The base of a mobile robot needs a top, 60 a year. Sizes run from the base's centre, x forward. Thin skirts stand all round, with 588 × 568 mm free inside them, front corners cut off by 36.5 mm at 45° and slanting rear corners, and their upper edges must be held to it. Four posts carry it, at x = 10, 150 mm to each side, and at x = −125, 200 to each side. A column 224 mm wide stands from x = −187 to 28 and is already in place when the top goes on, from the front. A hollow sheet-metal foot cover with two pull handles is fixed over the rear half. People will set a full carton of 22.7 kg down on the front.

It has to slide in round a standing column, so it is a U: a notch 230 mm wide, open to the rear, with 3 mm of room at each side. It is one flat 5052 sheet cut by laser.

The thickness comes from the edge. Skirts and trim are held by M3 screws into the sheet's own edge, and 6 mm leaves 1.5 mm of metal on each side of the thread; a thinner sheet would need brackets all round. The carton is no problem. Even without help from the skirts, 223 N at 284 mm ahead of the front posts puts 63 N m on the two arms beside the notch: about 32 MPa at the posts, and 70 across the two windows behind them.

Under the foot cover these windows, 97 × 110 mm each, save 0.34 kg. M4 threads along the rear sides take the foot cover's rails. Outline and windows are brushed to a 0.2 mm break.

The part in FreeCAD (millimetres):

```python
"""Deck. x and y run from the base's centre, z up from the floor. The bands are the trim outside the skirts."""

import math
import FreeCAD as App
import Part
from FreeCAD import Vector

EDGE_BREAK = 0.2  # brushed onto the cut edges of every aluminium sheet
PITCH = {2.5: 0.45, 3: 0.5, 4: 0.7, 5: 0.8, 6: 1, 8: 1.25, 10: 1.5}
CLEARANCE = {2.5: 2.9, 2.9: 3.4, 3: 3.4, 4: 4.5, 5: 5.5, 6: 6.6, 8: 9, 10: 11}
X, Y, Z = Vector(1, 0, 0), Vector(0, 1, 0), Vector(0, 0, 1)


def frame(origin, z_dir, x_dir):
    return App.Placement(origin, App.Rotation(x_dir, z_dir.cross(x_dir), z_dir, "ZXY"))


def both(points):
    """A half outline on y > 0, closed by its mirror image."""
    return [*points, *((p[0], -p[1], *p[2:]) for p in reversed(points))]


def directions(points, k):
    """From corner k to the corners before and after it."""
    p = points[k]
    return (points[k - 1] - p).normalize(), (points[(k + 1) % len(points)] - p).normalize()


def outline(z, corners):
    """A face at height z through corners (u, v, radius)."""
    points, runs = [Vector(c[0], c[1], z) for c in corners], []
    for k, (p, corner) in enumerate(zip(points, corners)):
        radius = corner[2]
        back, ahead = directions(points, k)
        half = back.getAngle(ahead) / 2
        reach = radius / math.tan(half)
        middle = (back + ahead).normalize() * (radius / math.sin(half) - radius)
        runs.append([p + back * reach, p + middle, p + ahead * reach])
    edges = []
    for run, following in zip(runs, runs[1:] + runs[:1]):
        edges.append(Part.Arc(*run).toShape())
        edges.append(Part.LineSegment(run[-1], following[0]).toShape())
    return Part.Face(Part.Wire(edges))


def rect(u0, u1, v0, v1, radius):
    return [(u0, v0, radius), (u1, v0, radius), (u1, v1, radius), (u0, v1, radius)]


def inset(corners, by):
    """The corners of a convex outline, moved inward."""
    points, out = [Vector(c[0], c[1], 0) for c in corners], []
    for k, (p, corner) in enumerate(zip(points, corners)):
        back, ahead = directions(points, k)
        q = p + (back + ahead).normalize() * (by / math.sin(back.getAngle(ahead) / 2))
        out.append((q.x, q.y, max(corner[2] - by, 0)))
    return out


def bore(part, d, depth, places):
    return part.cut([Part.makeCylinder(d / 2, depth, place.Base, place.Rotation.multVec(Vector(0, 0, -1))) for place in places])


class Screws:
    """A set of screws: each seat lies under a head and looks the way that the screw comes out; the thread begins at grip."""

    def __init__(self, m, length, grip, seats):
        self.m = m
        self.length = length
        self.grip = grip
        self.seats = seats

    def at(self, depth):
        return [seat * App.Placement(Vector(0, 0, -depth), App.Rotation()) for seat in self.seats]

    def moved(self, by):
        return Screws(self.m, self.length, self.grip, [by * seat for seat in self.seats])

    def mirrored(self):
        return Screws(self.m, self.length, self.grip, [reflect(seat) for seat in self.seats])

    def clear(self, part):
        return bore(part, CLEARANCE[self.m], self.grip, self.seats)

    def tap(self, part, through=0):
        depth = through or math.ceil(self.length - self.grip + max(1.5 * PITCH[self.m], 1))
        part = bore(part, self.m, depth, self.at(self.grip))
        if not through:
            part = bore(part, round(self.m - PITCH[self.m] + 0.01, 1), depth + 2.5 * PITCH[self.m], self.at(self.grip))
        return part


def reflect(place):
    """The same place on the other side of y = 0."""
    x_dir, z_dir = place.Rotation.multVec(X), place.Rotation.multVec(Z)
    origin, x_dir, z_dir = (Vector(v.x, -v.y, v.z) for v in (place.Base, x_dir, z_dir))
    return frame(origin, z_dir, x_dir)


PLAN = both([(300, 250, 9), (260, 290, 9), (-152, 290, 9), (-300, 70, 9)])  # over the bands
BAND_T = 4
SKIRT_T = 2
DECK_TOP = 330
DECK_T = 6
DECK_LOW = DECK_TOP - DECK_T
INSIDE = inset(PLAN, BAND_T + SKIRT_T)
FRONT_WALL = frame(Vector(PLAN[0][0], 0, 0), X, Y)  # frames on the outside of the bands: x along the wall, y up
SIDE_WALL = frame(Vector(0, PLAN[1][1], 0), Y, Vector(-1, 0, 0))
SLANT = Vector(PLAN[3][0] - PLAN[2][0], PLAN[3][1] - PLAN[2][1], 0).normalize()
SLANT_WALL = frame(Vector(PLAN[3][0], PLAN[3][1], 0), Vector(SLANT.y, -SLANT.x, 0), SLANT)
DECK_POSTS = [(x, s * y) for x, y in ((10, 150), (-125, 200)) for s in (1, -1)]


def band_screws(z, length):
    spots = [(FRONT_WALL, 30), (FRONT_WALL, 118), (SIDE_WALL, -135), (SIDE_WALL, -52), (SIDE_WALL, 0), (SIDE_WALL, 130), (SLANT_WALL, -235), (SLANT_WALL, -115)]
    return Screws(3, length, BAND_T + SKIRT_T, [wall * App.Placement(Vector(u, z, 0), App.Rotation()) for wall, u in spots])


TOP_BAND_SCREWS = band_screws(DECK_LOW + DECK_T / 2, 12)
POST_TOP_SCREWS = Screws(6, 16, DECK_T, [frame(Vector(x, y, DECK_TOP), Z, X) for x, y in DECK_POSTS])
COLUMN_FRONT = 28
COLUMN_HALF = 112
FOOT_WALL = 2
FOOT_HALF = 282
RAIL_OUT = FOOT_HALF - FOOT_WALL
FOOT_RAIL_SCREWS = Screws(4, 12, 7, [frame(Vector(x, RAIL_OUT - 7, DECK_TOP + 7), Z, X) for x in (-115, -50)])
ON_SLANT = SLANT_WALL * App.Placement(Vector(-247, 0, -2), App.Rotation()) * SIDE_WALL.inverse()  # from a side's foot rail to that behind the foot cover's back

up = Vector(0, 0, DECK_T)
deck = outline(DECK_LOW, INSIDE).extrude(up)
deck = deck.cut(outline(DECK_LOW, rect(-320, COLUMN_FRONT + 1, -COLUMN_HALF - 3, COLUMN_HALF + 3, 2)).extrude(up))
deck = deck.cut([outline(DECK_LOW, rect(-105, -8, y - 55, y + 55, 12)).extrude(up) for y in (-192, 192)])  # under the foot cover; saves weight

# The outline and the windows are broken on both faces; screw holes lie under their heads.
borders = [e for e in deck.Edges if abs(e.Vertexes[0].Z - e.Vertexes[-1].Z) < 1e-6]
deck = deck.makeChamfer(EDGE_BREAK, borders)

deck = POST_TOP_SCREWS.clear(deck)
for screws in (TOP_BAND_SCREWS, TOP_BAND_SCREWS.mirrored()):
    deck = screws.tap(deck)
for screws in (FOOT_RAIL_SCREWS, FOOT_RAIL_SCREWS.moved(ON_SLANT)):
    deck = screws.tap(deck, through=DECK_T)
    deck = screws.mirrored().tap(deck, through=DECK_T)

result = deck
Part.show(result)
```
